The front cover of a small planetary reducer carries the output bearing and bolts to the customer's bracket. Depths are taken from the bracket face. The bracket has a 28.5 mm bore and M4 bolts on a 37.5 mm circle. The bearing, 15 × 32 × 8 mm and sealed, lies from 1.2 to 9.2 mm deep, presses sideways with 1,070 N and must be stopped toward the front; a 14 mm shaft comes out through it. Behind, a steel gear ring enters with a spigot 43.36 mm across, ending at 11.5 mm. Four M2.5 socket screws on a 39.2 mm circle, midway between the bracket's bolts, clamp the stack, and their heads must lie below the bracket face. Two 2.5 mm dowels, opposite each other on that circle and 22.5 degrees counterclockwise from a screw as seen from the bracket, reach 4.5 mm in. Peak torque is 30 N·m, the unit must pass a 50 mm opening as far as its motor flange, and 20,000 are made yearly.

The cover is round and needs a true bearing seat, so I turn it from 6061-T6 bar and mill only the pockets and holes. It is 45 mm across and 13.5 mm long, plus a 2 mm pilot for the bracket's bore.

The bearing stops against a shoulder that touches only its outer ring. Inside 25 mm the metal is relieved by 0.2 mm, so the lip round the 20 mm opening stays off the seal and the inner ring.

The mounting threads decide the rest. Between an M4 thread and the bearing seat only 0.75 mm of wall remains, which I accept because the bracket and the bearing fix both. The threads are 7.5 mm deep.

The M2.5 heads are 2.5 mm high and sit in pockets 3.1 mm deep, open to the rim so that the cutter enters from the side. The dowel sockets are reamed 5 mm deep, which leaves room under the dowel ends.

CAD program (CadQuery, mm):

```python
"""Output cover. Z runs forward from the end of its rim, so the bracket face lies at Z = 13.5."""

from math import cos, radians, sin, tan
import cadquery as cq

SEAT_FIT = 0.01  # the H6 bearing seat lies this far over size, the h7 pilot as far under
LIGHT_PRESS = 0.01  # interference of the dowels
EDGE = 0.2
LEAD_IN = 0.3
SHOULDER_HEIGHT = 0.3  # keeps the carrier's cheeks off the outer rings
REAM_STOCK, REAM_SHORT = 0.1, 0.5  # a reamed hole is drilled so much smaller and deeper
DRILL_POINT = 118
PITCH = {2.5: 0.45, 4: 0.7}  # ISO 261 coarse threads
FRONT_OUTSIDE, FRONT_WIDTH = 32, 8  # 16002, sealed; the largest that fits between the mounting threads
REAR_WIDTH = 7  # 6804
PLANET_WIDTH, PLANET_FLOAT = 9.5, 0.1
WASHER_THICK = 0.3
BODY_D = 45
ADAPTER_LENGTH, RING_LENGTH, COVER_LENGTH = 29, 14.5, 13.5
COVER_Z = ADAPTER_LENGTH + RING_LENGTH
SCREW_CIRCLE = 39.2
HOLES = 4
SCREW_HOLE = 2.7
DOWEL_D = 2.5
DOWEL_ANGLE = 22.5
DOWELS = 2
DOWEL_SOCKET_D = DOWEL_D - LIGHT_PRESS
COVER_SOCKET_DEPTH = 5
FRONT_SPIGOT_D, FRONT_SPIGOT_LENGTH = 43.4, 2  # outside the screws, so that the sealed face surrounds each hole
CORNER_ANGLE = 45
CARRIER_Z = 25
PLATE_THICK = 3
REAR_CHEEK = REAR_WIDTH + SHOULDER_HEIGHT
PLATE_TOP = REAR_CHEEK + PLATE_THICK
CHEEK_THICK = 2
SHAFT_Z = CARRIER_Z + PLATE_TOP
WINDOW_HEIGHT = PLANET_WIDTH + PLANET_FLOAT + 2 * WASHER_THICK
FRONT_CHEEK = WINDOW_HEIGHT + CHEEK_THICK
FRONT_SHOULDER = FRONT_CHEEK + SHOULDER_HEIGHT
FRONT_BEARING_Z = SHAFT_Z + FRONT_SHOULDER
PILOT_D, PILOT_HEIGHT = 28.5 - SEAT_FIT, 2  # h7
PILOT_BLEND = 0.2
OPENING_D, OPENING_DEPTH = 20, 3
MOUNT_CIRCLE = 37.5
MOUNT_THREAD = 4
MOUNT_THREAD_DEPTH = 7.5
POCKET_WIDTH, POCKET_DEPTH, POCKET_COUNTERSINK = 5.6, 3.1, 6
SEAL_RELIEF_D = 25
COVER_TOP = COVER_LENGTH + PILOT_HEIGHT
COVER_SHOULDER = FRONT_BEARING_Z + FRONT_WIDTH - COVER_Z
COVER_OUTSIDE = [(BODY_D, 0, EDGE / 2), (BODY_D, COVER_LENGTH, EDGE), (PILOT_D, COVER_LENGTH), (PILOT_D, COVER_TOP, LEAD_IN)]
COVER_INSIDE = [
    (FRONT_SPIGOT_D, 0, LEAD_IN), (FRONT_SPIGOT_D, FRONT_SPIGOT_LENGTH),
    (FRONT_OUTSIDE + SEAT_FIT, FRONT_SPIGOT_LENGTH, LEAD_IN), (FRONT_OUTSIDE + SEAT_FIT, COVER_SHOULDER),
    (SEAL_RELIEF_D, COVER_SHOULDER), (SEAL_RELIEF_D, COVER_TOP - OPENING_DEPTH),
    (OPENING_D, COVER_TOP - OPENING_DEPTH), (OPENING_D, COVER_TOP, EDGE / 2)]


def polar(radius, angle):
    return radius * cos(radians(angle)), radius * sin(radians(angle))


def hole_circle(diameter, count, start=0):
    return [polar(diameter / 2, start + 360 * k / count) for k in range(count)]


SCREW_PLACES = hole_circle(SCREW_CIRCLE, HOLES)
DOWEL_PLACES = hole_circle(SCREW_CIRCLE, DOWELS, DOWEL_ANGLE)
MOUNT_PLACES = hole_circle(MOUNT_CIRCLE, HOLES, CORNER_ANGLE)


def chamfered(corners):
    """The (radius, height) points of a turned outline, with its chamfers cut."""
    at = [cq.Vector(corner[0] / 2, corner[1]) for corner in corners]
    points = []
    for k, corner in enumerate(corners):
        beside = (at[k - 1], at[(k + 1) % len(at)])
        points += [at[k] + (other - at[k]).normalized() * corner[2] for other in beside] if len(corner) > 2 else [at[k]]
    return [(point.x, point.y) for point in points]


def turned(points):
    """The solid that a closed (radius, height) outline sweeps about Z."""
    return cq.Workplane("XZ").polyline(points).close().revolve(360, (0, 0, 0), (0, 1, 0))


def point_length(diameter):
    return diameter / 2 / tan(radians(DRILL_POINT / 2))


def tap_drill(size, depth):
    """Diameter and full depth of the hole under a blind thread."""
    return size - PITCH[size], depth + 3 * PITCH[size]


def blind_hole(diameter, depth, drill, drill_depth):
    """A bore with its mouth broken, over its pointed drill hole, from z = 0 down."""
    return turned([
        (0, 0), (diameter / 2 + EDGE / 2, 0), (diameter / 2, -EDGE / 2), (diameter / 2, -depth),
        (drill / 2, -depth), (drill / 2, -drill_depth), (0, -drill_depth - point_length(drill))])


def tapped_hole(size, depth):
    """A countersunk blind thread over its tap drill, from z = 0 down."""
    return blind_hole(size, depth, *tap_drill(size, depth))


def dowel_socket(diameter, depth, stock=REAM_STOCK):
    """A blind reamed hole over its pilot, from z = 0 down."""
    return blind_hole(diameter, depth, diameter - stock, depth + REAM_SHORT)


cover = (
    turned(chamfered(COVER_OUTSIDE + COVER_INSIDE[::-1]))
    .faces("|Z").faces(">Z[-2]").edges(cq.selectors.RadiusNthSelector(0)).fillet(PILOT_BLEND)
    # Screw pockets, open to the rim
    .copyWorkplane(cq.Workplane("XY", origin=(0, 0, COVER_LENGTH)))
    .polarArray(SCREW_CIRCLE / 2 + POCKET_WIDTH / 2, 0, 360, HOLES)
    .slot2D(2 * POCKET_WIDTH, POCKET_WIDTH)
    .cutBlind(-POCKET_DEPTH)
    .pushPoints(SCREW_PLACES)
    .cskHole(SCREW_HOLE, POCKET_COUNTERSINK, 90)
)

mount_hole = tapped_hole(MOUNT_THREAD, MOUNT_THREAD_DEPTH)
for x, y in MOUNT_PLACES:
    cover = cover.cut(mount_hole.translate((x, y, COVER_LENGTH)))

socket = dowel_socket(DOWEL_SOCKET_D, COVER_SOCKET_DEPTH).rotate((0, 0, 0), (1, 0, 0), 180)
for x, y in DOWEL_PLACES:
    cover = cover.cut(socket.translate((x, y, FRONT_SPIGOT_LENGTH)))

result = cover
```
